- Takes the rattle out of a drive tray in its bay, and earths it on the way in. Two per tray: 600,000 a year.
- Datum: height from the rail's face towards the drive; x along the rail.
- It lies in a groove 4.2 wide with its floor at 1.4. The rail's outer face is at 3.0.
- A cast peg of 1.8 diameter stands on the floor at x = 68.
- The floor has a window from x = 55.4 to 59.6, with the drive's side just under height 0.
- The bay's guide lies between 3.0 and 4.2; 3.6 with the tray centred.
- The guide slides along it in both directions, for 200 swaps, and may press it nearly flat.
- Indoor air, 5 to 45 °C.

The spring must still touch a guide 1.2 mm off the rail, and survive being pressed nearly flat. I use a long leaf in 0.15 mm stainless 301, pierced and formed in a progressive die with the bends across the grain.

It is 3.8 mm wide, to clear the groove's sides. A 1.9 mm hole in its root fits the peg, which is staked over it. The bow crests at x = 48.2, 1.2 mm above the rail's outer face, with a slope on each side so that the guide can run on from either end. The toe lies free on the groove's floor and slides forward as the bow flattens.

Between bow and root the leaf dips into the window. Pressed nearly flat, the dip meets the drive's side, which then backs the bow. I estimate 760 MPa in that state, so it needs spring temper and a test for set.

The model, in CadQuery:

```python
"""Rail spring."""

import math

import cadquery as cq

RAIL_H = 3
WEB = 1.4
BOW_T, BOW_W, BOW_X, BOW_RISE = 0.15, 3.8, 48.2, 1.2
DIP = ((51.5, 2.9), (55.2, 2.8), (57.5, 0.5), (59.8, 2.7))
BOW_TOE, BOW_ROOT = (42, 43), (66.2, 70.4)  # the toe slides, the root is staked
PEG_X = 68
PEG_D = 1.8


def bore(d, u, v, plane):
    return cq.Workplane(plane).center(u, v).circle(d / 2).extrude(20, both=True)


def bow_line():
    """The rail spring's middle line, from its toe over the bow and the dip to its root.

    A list of (point, direction): the toe, then the start, middle and end of each bend, then the root.
    """
    toe, root = ([(x, WEB + BOW_T / 2) for x in span] for span in (BOW_TOE, BOW_ROOT))
    points = [cq.Vector(*p) for p in (*toe, (BOW_X, RAIL_H + BOW_RISE + 0.25), *DIP, *root)]
    dirs = [(q - p).normalized() for p, q in zip(points, points[1:])]
    stations = [(points[0], dirs[0])]
    for p, a, b, r in zip(points[1:-1], dirs, dirs[1:], [0.8, 2.5] + 5 * [0.8]):
        half = a.getAngle(b) / 2
        setback = r * math.tan(half)
        middle = p + (b - a).normalized() * (r / math.cos(half) - r)
        stations += [(p - a * setback, a), (middle, (a + b).normalized()), (p + b * setback, b)]
    return stations + [(points[-1], dirs[-1])]


def beside(stations, d):
    """The line's points, moved sideways by d."""
    return [(p.x - t.y * d, p.y + t.x * d) for p, t in stations]


def draw(profile, side):
    """Draw one side of the strip, its straights and bends, from its first point."""
    for start, middle, end in zip(side[1:-1:3], side[2:-1:3], side[3:-1:3]):
        profile = profile.lineTo(*start).threePointArc(middle, end)
    return profile.lineTo(*side[-1])


line = bow_line()
upper = beside(line, BOW_T / 2)
lower = beside(line, -BOW_T / 2)[::-1]

profile = draw(cq.Workplane("XZ").moveTo(*upper[0]), upper)
profile = draw(profile.lineTo(*lower[0]), lower).close()
spring = profile.extrude(BOW_W / 2, both=True).cut(bore(PEG_D + 0.1, PEG_X, 0, "XY"))

result = spring
```
